Inside an inverter, mains and transformer leads must cross from one end of the case to the other without lying on the hot transformer. Design the support that they are tied to.

Measure x from the case's middle and z from the case floor, at the support's own place along the case.

- Floor: M4 nuts at x ±110. The screws have 9.4 mm heads and are driven from above.
- Transformer: its top is at z 113, and it reaches x ±76 below the support.
- Case sides: x ±127. The cover's inside is at z 180 or higher.
- Bundles over the transformer: 4.5, 11 and 9 mm thick, at x -92, -40 and 45.
- Two thick transformer leads pass the left side at z 89.

The leads weigh about 0.3 kg. In a van they pull with three times that, 9 N. The air is warm and dry. Quantity: 3,000 a year.

Leads tied above the transformer need a bridge from floor to floor. A strap of DC01, 20 x 1.5 mm, punched, folded and powder coated, does this in one piece.

- *Height.* The beam's underside is at z 135.5, 22.5 mm above the transformer.
- *Feet.* The legs stand 5 mm from the case sides. That is too little for a foot and its screw, so the feet turn inward.
- *Screw access.* The beam then covers the screws. An 11 mm hole above each one lets the 9.4 mm head and the screwdriver through.
- *Ties.* Each bundle gets a pair of 6 x 3 mm slots, 12 mm apart. A tie goes down one and up the other, so the bundle cannot slide along the beam. A fourth pair in the left leg holds the thick leads.
- *Foot holes.* At 5.5 mm they give the M4 screws 0.75 mm all round, for the scatter of four bends.

CAD program (FreeCAD, mm):

```python
"""Wire arch. The case floor lies at z = 19 here, so every z is 19 more than in the brief."""

import FreeCAD as App
import Part
from FreeCAD import Vector

FLOOR_Z = 19
BASE_T = 1.5
COVER_SCREW_HOLE = 5.5  # in the feet, for M4, with room for the scatter of the bends
ARCH_W = 20
ARCH_SPAN = 244
ARCH_TOP = 156
ARCH_FOOT = 20
ARCH_SCREW_X = 110
ARCH_TIE_XS, ARCH_TIE_Z, TIE_SLOT, TIE_SLOTS_APART, DRIVER_HOLE = (-92, -40, 45), 108, (6, 3), 12, 11  # ties on its beam and on its left leg


def rounded_block(inset, radius):
    """The arch's full block, smaller by the inset all round its section, with rounded corners."""
    block = Part.makeBox(
        ARCH_SPAN - 2 * inset,
        ARCH_W,
        ARCH_TOP - FLOOR_Z - 2 * inset,
        Vector(-ARCH_SPAN / 2 + inset, -ARCH_W / 2, FLOOR_Z + inset),
    )
    return block.makeFillet(radius, [e for e in block.Edges if abs(e.Length - ARCH_W) < 1e-6])


def tie_slot(centre, direction):
    """A slot through the sheet, long along y, from its centre on the outside face inwards."""
    length, width = TIE_SLOT
    along = Vector(0, (length - width) / 2, 0)
    tip = Vector(0, length / 2, 0)
    across = direction.cross(Vector(0, width / 2, 0))
    a, b = centre - along + across, centre + along + across
    c, d = centre + along - across, centre - along - across
    outline = Part.Wire([
        Part.LineSegment(a, b).toShape(),
        Part.Arc(b, centre + tip, c).toShape(),
        Part.LineSegment(c, d).toShape(),
        Part.Arc(d, centre - tip, a).toShape(),
    ])
    return Part.Face(outline).extrude(direction * BASE_T)


# Bent sheet: the inside radii are its thickness
arch = rounded_block(0, 2 * BASE_T).cut(rounded_block(BASE_T, BASE_T))

# Opening between the feet
foot_x = ARCH_SPAN / 2 - ARCH_FOOT
arch = arch.cut(Part.makeBox(2 * foot_x, ARCH_W, 2 * BASE_T, Vector(-foot_x, -ARCH_W / 2, FLOOR_Z)))

holes = []
for x in (-ARCH_SCREW_X, ARCH_SCREW_X):
    holes.append(Part.makeCylinder(COVER_SCREW_HOLE / 2, BASE_T, Vector(x, 0, FLOOR_Z)))
    holes.append(Part.makeCylinder(DRIVER_HOLE / 2, BASE_T, Vector(x, 0, ARCH_TOP - BASE_T)))
for offset in (-TIE_SLOTS_APART / 2, TIE_SLOTS_APART / 2):
    for x in ARCH_TIE_XS:
        holes.append(tie_slot(Vector(x + offset, 0, ARCH_TOP), Vector(0, 0, -1)))
    holes.append(tie_slot(Vector(-ARCH_SPAN / 2, 0, ARCH_TIE_Z + offset), Vector(1, 0, 0)))

result = arch.cut(holes).removeSplitter()
Part.show(result)
```
